- One side of the fork that holds a drone's nose wheel. Two an aircraft, 200 a year; the same piece should fit left and right.
- Upper end: lies flat against the side of a fork crown and is held by two M4 screws, 16 mm apart on a level line.
- Lower end: clamped on an 8 mm axle bolt, 59 mm below that line and 14 mm behind the screws' midpoint.
- The tyre is 94 mm in diameter and 26 mm wide; the crown's side faces are 32 mm apart.
- A hard landing puts 280 N upward on the wheel, with 70 N of drag backward and up to 70 N sideways. Two legs share this.
- Runway dirt and water.

A flat plate does the job. The crown already holds the two plates 32 mm apart, 3 mm clear of the tyre on each side, so nothing needs bending, and one piece fits both sides.

Upward load and drag turn the leg about its screws with 140 N × 14 mm + 35 N × 59 mm = 4.0 N·m. Over a 16 mm pitch that is 250 N a screw, and about 320 N on the worse one with its share of the direct load.

Sideways load adds to that. It acts at the ground, 47 mm below the axle, and the plates' middles are 34.5 mm apart, so it presses one leg up and pulls the other down by 70 N × (47 + 59 / 2) mm / 34.5 mm = 155 N. The leg pressed up then carries 295 N, which with the drag turns it with 6.2 N·m and brings its worse screw about 535 N. Tightened to 4 kN, an M4 screw grips with 600 N at a friction of 0.15, so clamping friction can hold it.

Sideways load sets the thickness. With both ends clamped, 35 N × 59 / 2 mm acts on a section 16 mm wide near the axle: about 62 MPa at 2.5 mm, or 69 MPa with the 295 N along the leg, against 276 MPa at yield.

The outline is drawn taut round three circles, 8 mm in radius at the axle and 5 mm at the screws. That leaves metal round each hole and none elsewhere. Laser-cut 6061 suits it. The screw holes are drilled to 4.1 mm for a close fit, and the plate is anodised against dirt and water.

CAD program (OpenSCAD, mm):

```openscad
// Fork leg. X runs backward from the screws' midpoint and Z up; the origin lies 141 mm below the screws' line, midway through the plate.

$fn = 96;

WHEEL_BEARING = [8, 19, 6];  // 698
STRUT_X = 50;
NOSE_AXLE = [64, 82];
CROWN_Z = [134, 148];
FORK_T = 2.5;
FORK_SCREW_X = [-8, 8];
FORK_SCREW_HOLE = 4.1;

AXLE_HOLE = WHEEL_BEARING[0] + 0.2;

axle = [NOSE_AXLE[0] - STRUT_X, NOSE_AXLE[1]];
z = (CROWN_Z[0] + CROWN_Z[1]) / 2;

module holes(spots, d) {
    for (p = spots) translate(p) circle(d = d);
}

// The outline drawn taut round circles [x, y, radius].
module web(circles) {
    hull()
        for (c = circles) translate([c[0], c[1]]) circle(r = c[2]);
}

module leg() {
    rotate([90, 0, 0])
        linear_extrude(height = FORK_T, center = true)
            difference() {
                web([[axle[0], axle[1], 8], [FORK_SCREW_X[1], z, 5], [FORK_SCREW_X[0], z, 5]]);
                holes([axle], AXLE_HOLE);
                holes([for (x = FORK_SCREW_X) [x, z]], FORK_SCREW_HOLE);
            }
}

leg();
```
